Where each arm of a spraying drone leaves the body, something must close the gap between arm, side wall and canopy. The arm is an eight-sided bar, 35 mm across flats with main flats of 17. Measured from its axis, the canopy's notch is 49 mm wide, ends 24.5 above in corners of radius 14, and is open below down to a sponge seal 21 beneath the axis. The wall behind leans 3°, leaves 0.3 mm over the arm and is open below it; the canopy's 1.8 mm edge begins 0.3 mm outside that wall. The canopy is lifted off upward and put back many times. Spray, wash water and -20 to 50 °C apply, with no load beyond the squeeze; 4,000 a year.

The gap needs a soft piece that grips on every side, so I cut a flat collar from EPDM sheet, which bears water, weather and cold. A steel-rule die makes outline and hole together.

The hole is the arm's own octagon at 34.4 mm across flats. Stretched over 35, it seals on the arm, and glue on its back holds it flat against the nylon side wall. The outline repeats the canopy's notch but is 0.3 mm larger all round: 49.6 wide, pressed by the canopy at the sides and top and by the sponge at its flat foot.

It is 6 mm thick. Lying flat on the wall, it stands about 4 mm proud of the canopy's outer face, so the canopy's whole edge lands on rubber. The thickness doesn't help a collar that strays outward: square to the arm instead of flat on the wall, it would stand 2.4 mm off the wall at the top, and the canopy's edge, which ends 2.1 mm out, would miss it. Hence the glue.

The part in CadQuery (millimetres):

```python
"""Arm collar."""

import math
import cadquery as cq

ARM_Z = 405
CLAMP_H = 23
FLOOR_Z = ARM_Z - CLAMP_H
SEAL_SQUEEZED = 2
RIM_Z = FLOOR_Z + SEAL_SQUEEZED
COLLAR_T = 6
COLLAR_W = 49
COLLAR_SQUEEZE = 0.3
STUB_AF = 35
STUB_FLAT = 17
RUBBER_GRIP = 0.6


def tan(a):
    return math.tan(math.radians(a))


def octagon(across, flat):
    a, f = across / 2, flat / 2
    return [(a, -f), (a, f), (f, a), (-f, a), (-a, f), (-a, -f), (-f, -a), (f, -a)]


low = RIM_Z - ARM_Z - COLLAR_SQUEEZE
high = COLLAR_W / 2 + COLLAR_SQUEEZE

stub = (
    cq.Workplane("XY")
    .polyline(octagon(STUB_AF - RUBBER_GRIP, STUB_FLAT - RUBBER_GRIP * tan(22.5)))
    .close()
    .extrude(COLLAR_T)
    .edges("|Z")
    .fillet(1 - RUBBER_GRIP / 2)
)

collar = (
    cq.Workplane("XY")
    .moveTo(-high, low)
    .rect(2 * high, high - low, centered=False)
    .extrude(COLLAR_T)
    .edges("|Z and >Y")
    .fillet(14 + COLLAR_SQUEEZE)
    .cut(stub)
)

result = collar
```
